Hold a round sensor board square and central behind the turning magnet of a servo motor. Zero is the rear shield's machined face, measured rearwards.

- Shield: centring bore 26 mm, three M3 threads 6 mm deep on a 36 mm circle, at 90°, 200° and 340°
- Board: 45 mm across, 1.6 mm thick, with 3.2 mm holes on the same pattern. Its front face belongs at 17.5 mm, and its parts face the magnet.
- Shaft and magnet hub: both 16 mm across, turning at up to 3,000 rpm; the hub runs from 2 to 15 mm
- Cover: 84 mm clear inside

The same three screws should hold board and carrier. After service both must go back at the same angle. There is no load but the screws' clamp; up to 105 °C. 20,000 a year.

The board needs a height and a centre. One moulding in PBT-GF30 gives the height; the screws give the centre, since nothing on the posts locates the board. In its 3.2 mm holes it can shift by 0.1 mm each way, besides any error in the threads' places. The moulding keeps its shape at 105 °C and insulates the board from the shield.

A spigot of 25.9 mm, 2.5 mm long, centres the carrier with 0.1 mm of play. Its 21.9 mm opening clears the turning shaft by about 3 mm all round. Three posts carry the board at 17.5 mm, 2.5 mm behind the magnet's face. The screws run right through the posts, so their clamp goes straight down to the shield and does not bend the cup.

The posts follow the shield's uneven pattern of 110, 110 and 140°, which lets the carrier on one way only. That does not bring the board back at the same angle, as it must after service: 18 mm from the centre, the 0.1 mm in its holes lets it turn by 0.3° each way, so it can come back up to 0.6° off. The zero must be set anew in the drive whenever the board has been off.

The cup is 46 mm across with a 2 mm wall, which the draft thins to 1.5 mm at the rim. Its rim stops at 14 mm, 3.5 mm short of the board. A two-plate mould parts at the seating face, with 1° of draft on posts and rim.

The part in OpenSCAD (millimetres):

```openscad
// Encoder carrier. A cup whose spigot enters the rear shield; the board lies on its three posts.

$fn = 192;
eps = 0.01;

DRAFT = 1;
CLEARANCE_HOLE_M3 = 3.4;
PILOT_BORE = 26;  // in the shield; centres the carrier
CARRIER_D = 46;
CARRIER_H = 17.5;
CARRIER_WALL = 2;
CARRIER_SPIGOT_L = 2.5;
CARRIER_PLAY = 0.1;
CARRIER_RIM_H = 14;
POST_CIRCLE = 36;
CARRIER_POST_D = 7;
POST_SPREAD = 110;  // not 120, so that carrier and board go on one way only

function polar(r, angle) = [r * cos(angle), r * sin(angle)];
function lean(depth, angle = DRAFT) = depth * tan(angle);

POST_HOLES = [for (side = [0, 1, -1]) polar(POST_CIRCLE / 2, 90 + side * POST_SPREAD)];

out = CARRIER_D / 2;
spigot = (PILOT_BORE - CARRIER_PLAY) / 2;
slope = lean(CARRIER_RIM_H);

// Fillet between the floor and the leaning inside of the wall
fillet_r = 0.8;
wall_angle = atan(slope / (CARRIER_RIM_H - CARRIER_WALL));
fillet_centre = [out - CARRIER_WALL - fillet_r * (1 - sin(wall_angle)) / cos(wall_angle),
                 CARRIER_WALL + fillet_r];
fillet_steps = 12;

section = [
    [spigot - 0.4, -CARRIER_SPIGOT_L],
    [spigot, 0.4 - CARRIER_SPIGOT_L],
    [spigot, 0],
    [out, 0],
    [out - slope, CARRIER_RIM_H],
    [out - CARRIER_WALL + slope, CARRIER_RIM_H],
    for (i = [0 : fillet_steps])
        fillet_centre + polar(fillet_r, -wall_angle - (90 - wall_angle) * i / fillet_steps),
    [spigot - CARRIER_WALL + 0.2, CARRIER_WALL],
    [spigot - CARRIER_WALL, -CARRIER_SPIGOT_L]
];

module post() {
    r = CARRIER_POST_D / 2 + 0.3;
    translate([0, 0, 1])
        cylinder(h = CARRIER_H - 1, r1 = r, r2 = r - lean(CARRIER_H - 1));
}

module post_hole() {
    r = CLEARANCE_HOLE_M3 / 2 + 0.1;
    translate([0, 0, -eps])
        cylinder(h = CARRIER_H + 2 * eps,
                 r1 = r - lean(CARRIER_H + eps, 0.6),
                 r2 = r + lean(eps, 0.6));
}

module carrier() {
    difference() {
        union() {
            rotate_extrude() polygon(section);
            for (p = POST_HOLES) translate(p) post();
        }
        for (p = POST_HOLES) translate(p) post_hole();
    }
}

carrier();
```
